This removable nose carries the camera and video transmitter of a hand-launched flying wing that lands on its belly; 120 are made a year, and up to 50 g of cameras press with 5 N in a 10 g landing. From the nose tip (x sideways, y aft, z up from the lens axis), the body begins at y 90 with M3 inserts at x ±42.5, z 32 and x ±40.5, z −27, seats for 4 mm pegs at x ±66, z 0, and a 12 × 5 mm plug standing upright at x −55. The camera is 19 mm square from y 12 to 26, with a 14 mm lens and M2 side screws at y 17, the transmitter has M2 holes on a 20 mm square about y 43 with its underside at z −12, and a separate top panel lies on z 11.5 as far as y 57, with M2.5 screws at x ±24.5, y 16 and x ±55.5, y 50.5.

Screw bosses, camera seat and shelf posts all grow from a curved skin, which sintering in PA12 does in one piece. The skin is 0.8 mm and the joint wall 1.2 mm.

Two 4 mm pegs locate the nose. The M3 screws only clamp, so their holes are a loose 3.6 mm. Their heads seat at y 81, in long 6.2 mm recesses that open through the skin, where a key reaches them from the front.

The camera slides between two 2 mm cheeks, 19.3 mm apart, and looks through a 16 mm hole. An 8 × 3 mm slot in each side of the skin lets a thin key reach its side screws.

The transmitter stands on four 6.5 mm posts with inserts. A flange under the panel's edge and four bosses carry the top panel. The joint wall is open over 92 × 40 mm for air and leads, with 2 mm of room round the plug.

The model, in CadQuery:

```python
"""Nose."""

import math
import cadquery as cq

WALL = 0.8
FACE = 1.2
LEAD_IN = 0.5
JOINT_X, JOINT_Y = 198, 269  # leading edge at the wing joint
TIP_X = 500
SWEEP = 27.5
ROOT_CHORD, TIP_CHORD = 305, 235
ROOT_TWIST, TIP_TWIST = -7, 3  # height of the trailing edge: 2 degrees of washout
EDGE = 0.5  # half thickness of the trailing edge
STATIONS = (0.1, 0.3, 0.55, 0.8)  # shares of the chord at which heights are given
S5020_ABOVE, S5020_BELOW = (5.2, 6.7, 4.6, 1.5), (1.7, 1.7, 1.8, 1.5)  # per cent of the chord
BODY_ROWS = [
    (0, -2, 590, 0, 21, (39, 58, 52, 32), (32, 49, 44, 27)),
    (25, 4, 590, 0, 20, (36, 55, 51, 32), (30, 46, 42, 26)),
    (48, 18, 574, -1, 5, (32, 50, 47, 29), (27, 39, 36, 22)),
    (66, 48, 557, -2, EDGE, (28, 44, 42, 25), (23, 31, 29, 18)),
    (77, 97, 550, -4, EDGE, (25, 38, 37, 22), (20, 24, 23, 15)),
    (92, 147, 548, -5, EDGE, (22, 33, 31, 18), (16, 18, 18, 12)),
    (114, 187, 550, -7, EDGE, (19, 28, 25, 14), (12, 13, 13, 10)),
    (138, 217, 555, -8, EDGE, (17, 24, 20, 10), (9, 9, 9, 7)),
    (160, 242, 562, -8, EDGE, (16, 22, 17, 7), (7, 7, 7, 6)),
]
NOSE_Y = 90
PEG = 4
PEG_LENGTH = 5
NOSE_SCREWS, NOSE_SCREW_SEAT = ((42.5, 32), (40.5, -27)), 81  # x, z; y under the heads
NOSE_SCREW_HOLE = 3.6  # ISO 273 coarse for M3: the pegs locate the nose, and the screws only clamp it
NOSE_WINDOW = (92, 40)
NOSE_PEG_X = 66
NOSE_LINK_X = -55
LINK_WIDTH = 12
LINK_HEIGHT = 5
LINK_ROOM = 2
PANEL_Z, PANEL_Y = 11.5, 57
PANEL_SCREWS = ((24.5, 16), (55.5, 50.5))
LENS_HOLE = 16
CAMERA = 19
CAMERA_Y = (12, 26)
CAMERA_SCREW_Y = 17
CAMERA_PLAY, CHEEK, KEY_SLOT = 0.3, 2, (3, 8)
VTX_Y, VTX_Z, VTX_HOLES = 43, -12, 20


def wing_row(x):
    f = (x - JOINT_X) / (TIP_X - JOINT_X)
    front = JOINT_Y + (x - JOINT_X) * math.tan(math.radians(SWEEP))
    chord = ROOT_CHORD + (TIP_CHORD - ROOT_CHORD) * f
    twist = ROOT_TWIST + (TIP_TWIST - ROOT_TWIST) * f
    return (x, 0, front, front + chord, twist, EDGE, *(h * chord / 100 for h in S5020_ABOVE + S5020_BELOW))


def body_net():
    half = [(x, 0, *edges, *above, *below) for x, *edges, above, below in BODY_ROWS] + [wing_row(x) for x in range(178, 227, 16)]
    return [(-row[0], *row[1:]) for row in half[:0:-1]] + half


NET = body_net()


def row_at(t):
    """The section at t, 0 to 1, on the cubic B-spline of the control rows."""
    k = min(max(int(t * (len(NET) - 3)), 0), len(NET) - 4)
    u = t * (len(NET) - 3) - k
    weights = ((1 - u) ** 3, 3 * u**3 - 6 * u**2 + 4, 3 * u * (1 + u - u**2) + 1, u**3)
    return [sum(w * v for w, v in zip(weights, column)) / 6 for column in zip(*NET[k:k + 4])]


def crossing(function, low, high):
    """Where a rising function passes zero."""
    for _ in range(30):
        middle = (low + high) / 2
        low, high = (low, middle) if function(middle) > 0 else (middle, high)
    return low


def span_way(t):
    a, b = row_at(t - 1e-5), row_at(t + 1e-5)
    return cq.Vector(b[0] - a[0], 0, b[1] - a[1]).normalized()


def skin_point(t, q):
    """q runs round the section: -1 under the trailing edge, 0 at the leading edge, 1 on top of the trailing edge."""
    x, z, front, rear, twist, edge, *heights = row_at(t)
    s = q * q
    height = twist * s + edge * q * s
    for at, above, below in zip(STATIONS, heights[:4], heights[4:]):
        weight = math.prod((s - other) / (at - other) for other in STATIONS if other != at) * (1 - s) / (1 - at)
        height += weight * ((above - below) / 2 * s / at + ((above + below) / 2 - edge * at**1.5) * q / math.sqrt(at))
    way = span_way(t)
    return cq.Vector(x - way.z * height, front + (rear - front) * s, z + way.x * height)


def section(t, depth=0):
    """The outline at t, or the one that lies depth inside the skin and ends where the two walls come together."""
    end = crossing(lambda q: 2 * depth + 1 - (skin_point(t, q) - skin_point(t, -q)).Length, 0.6, 0.99) if depth else 1
    marks = (0.02, 0.045, 0.08, 0.13, 0.2, 0.29, 0.39, 0.5, 0.61, 0.72, 0.82, 0.9, 0.95, 0.98, 1)
    marks = [-m for m in marks[::-1]] + [0, *marks]
    points, way = [], span_way(t)
    for q in (m * end for m in marks):
        point = skin_point(t, q)
        if depth:
            along = skin_point(t + 1e-4, q) - skin_point(t - 1e-4, q)
            inward = (skin_point(t, q + 1e-4) - point).cross(along).normalized() * depth
            point = point + inward - along * (inward.dot(way) / along.dot(way))
        points.append(point)
    return cq.Wire.assembleEdges([cq.Edge.makeSpline(points, parameters=marks), cq.Edge.makeLine(points[-1], points[0])])


def skin(depth=0):
    """The solid inside the outer surface, or inside a wall of that depth."""
    count = 66
    return cq.Workplane(obj=cq.Solid.makeLoft([section(k / count, depth) for k in range(count + 1)]))


def pairs(points):
    return [(side * x, *rest) for side in (1, -1) for x, *rest in points]


FAR = 100  # beyond the skin


def block(xs, ys, zs=(-FAR, FAR)):
    middle = tuple(sum(ends) / 2 for ends in (xs, ys, zs))
    return cq.Workplane("XY", origin=middle).box(*(abs(b - a) for a, b in (xs, ys, zs)))


def about(middle, size):
    return (middle - size / 2, middle + size / 2)


# bulkhead
window = cq.Workplane("XZ", origin=(0, NOSE_Y, 0)).rect(*NOSE_WINDOW).extrude(FACE).edges("|Y").fillet(6)
structure = (
    cq.Workplane("XZ", origin=(0, NOSE_Y, 0))
    .rect(2 * FAR, 2 * FAR)
    .pushPoints([(0, 32), (0, -28)])
    .slot2D(52, 10)
    .extrude(FACE)
    .cut(window)
)
for x, z in NOSE_SCREWS:
    structure = structure.union(
        cq.Workplane("XZ", origin=(0, NOSE_Y, 0))
        .pushPoints(pairs([(x, z)]))
        .circle(8.8 / 2)
        .extrude(NOSE_Y - (PANEL_Y + 0.5 if z > 0 else 44))
    )

# flange under the panel
opening = (
    cq.Workplane("XY", origin=(0, 0, PANEL_Z + 1))
    .polyline([(17, 13), (19, 22), (34, 26), (48, 44), (48, 70), (-48, 70), (-48, 44), (-34, 26), (-19, 22), (-17, 13)])
    .close()
    .extrude(-2.5)
)
flange = cq.Workplane("XY", origin=(0, 0, PANEL_Z + 1)).rect(2 * FAR, 2 * (PANEL_Y + 2)).extrude(-2.5).cut(opening)
structure = structure.union(flange).union(
    cq.Workplane("XY", origin=(0, 0, PANEL_Z)).pushPoints(pairs(PANEL_SCREWS)).circle(7 / 2).extrude(-7)
)

cheek = (CAMERA + CAMERA_PLAY) / 2
for side in (1, -1):
    structure = structure.union(block((side * cheek, side * (cheek + CHEEK)), (0, CAMERA_Y[1] - 2), (-FAR, 5)))
structure = structure.union(block((-cheek, cheek), (CAMERA_Y[0], CAMERA_Y[1] - 2), (-cheek - FACE, -cheek))).union(
    cq.Workplane("XY", origin=(0, VTX_Y, VTX_Z)).rarray(VTX_HOLES, VTX_HOLES, 2, 2).circle(6.5 / 2).extrude(-30)
)

cuts = (
    block((-FAR, FAR), (-10, PANEL_Y), (PANEL_Z, FAR))
    .union(cq.Workplane("XZ", origin=(0, -5, 0)).circle(LENS_HOLE / 2).extrude(-(CAMERA_Y[0] + 5)))
    # room for the plug
    .union(block((NOSE_LINK_X - LINK_HEIGHT / 2 - LINK_ROOM, 0), (NOSE_Y - 2, NOSE_Y + 1), about(0, LINK_WIDTH + 2 * LINK_ROOM)))
    .union(cq.Workplane("XZ", origin=(0, NOSE_SCREW_SEAT, 0)).pushPoints(pairs(NOSE_SCREWS)).circle(6.2 / 2).extrude(40))
    .union(cq.Workplane("XZ", origin=(0, NOSE_SCREW_SEAT, 0)).pushPoints(pairs(NOSE_SCREWS)).circle(NOSE_SCREW_HOLE / 2).extrude(-20))
    # M2.5 heat-set inserts
    .union(cq.Workplane("XY", origin=(0, 0, PANEL_Z)).pushPoints(pairs(PANEL_SCREWS)).circle(3.5 / 2).extrude(-5.5))
    # M2 heat-set inserts
    .union(cq.Workplane("XY", origin=(0, VTX_Y, VTX_Z)).rarray(VTX_HOLES, VTX_HOLES, 2, 2).circle(3 / 2).extrude(-6))
    # seat for a 19 x 19 camera with M2 side screws
    .union(cq.Workplane("YZ", origin=(-20, CAMERA_SCREW_Y, 0)).circle(2.2 / 2).extrude(40))
)
for side in (1, -1):
    cuts = cuts.union(
        cq.Workplane("YZ", origin=(side * 30, CAMERA_SCREW_Y, 0)).slot2D(KEY_SLOT[1], KEY_SLOT[0], 90).extrude(side * 30)
    )

pegs = (
    cq.Workplane("XZ", origin=(0, NOSE_Y - LEAD_IN, 0))
    .pushPoints(pairs([(NOSE_PEG_X, 0)]))
    .circle(PEG / 2)
    .extrude(-(PEG_LENGTH + LEAD_IN))
    .faces(">Y")
    .edges()
    .chamfer(LEAD_IN)
)

# the skin, hollow but for the structure inside it
room = skin(WALL).intersect(block((-FAR - 0.3, FAR + 0.3), (-5 - 0.3, NOSE_Y + 0.3)))
part = skin().intersect(block((-FAR, FAR), (-5, NOSE_Y))).cut(room.cut(structure))

result = part.cut(cuts).union(pegs)
```
